Cabinet doors folded from 1.52 mm sheet are too thin to hold a thread, so this part, fixed behind the hinged edge, has to take the hinge screws. Each door weighs about 6 kg with its fittings and has two hinges, with M5 countersunk screws in one vertical line at 217 and 247 mm above and below mid-height, reaching 5 mm behind the sheet; the door's folded edge has its outer face 13.5 mm from that line. With the door's weight acting 325 mm from hinges 464 mm apart, the upper one is pulled with about 41 N. Four doors a machine make 480 a year.

One bar for both hinges is easier to place than two small plates, and it stiffens the door's edge between them. It is 16 × 5 mm flat in S235, sawn to 534 mm, which leaves 20 mm beyond the outermost screws.

Five millimetres suits the screws' reach and gives M5 about six turns, ample for 41 N. At 16 mm wide, the bar's side is 8 mm from the screw line. That leaves 4 mm to the inner face of the door's folded edge, so it lies flat beside the bend's radius.

It is welded behind the sheet first and tapped afterwards, so the four threads line up with the door's holes. It is painted with the door.

The part in CadQuery (millimetres):

```python
"""Hinge strip."""

import cadquery as cq


def both(half, middle=0):
    return middle - half, middle + half


WALL = 5
HINGE_HOLE = 15
HINGE_Z = both(232)

HINGE_SCREW_Z = [z for hinge in HINGE_Z for z in both(HINGE_HOLE, hinge)]

strip = (
    cq.Workplane("XY")
    .rect(2 * 8, 2 * (HINGE_Z[1] + 35))
    .extrude(WALL)
    .faces(">Z")
    .workplane(origin=(0, 0, WALL))
    .pushPoints([(0, z) for z in HINGE_SCREW_Z])
    .hole(5)
)

result = strip
```
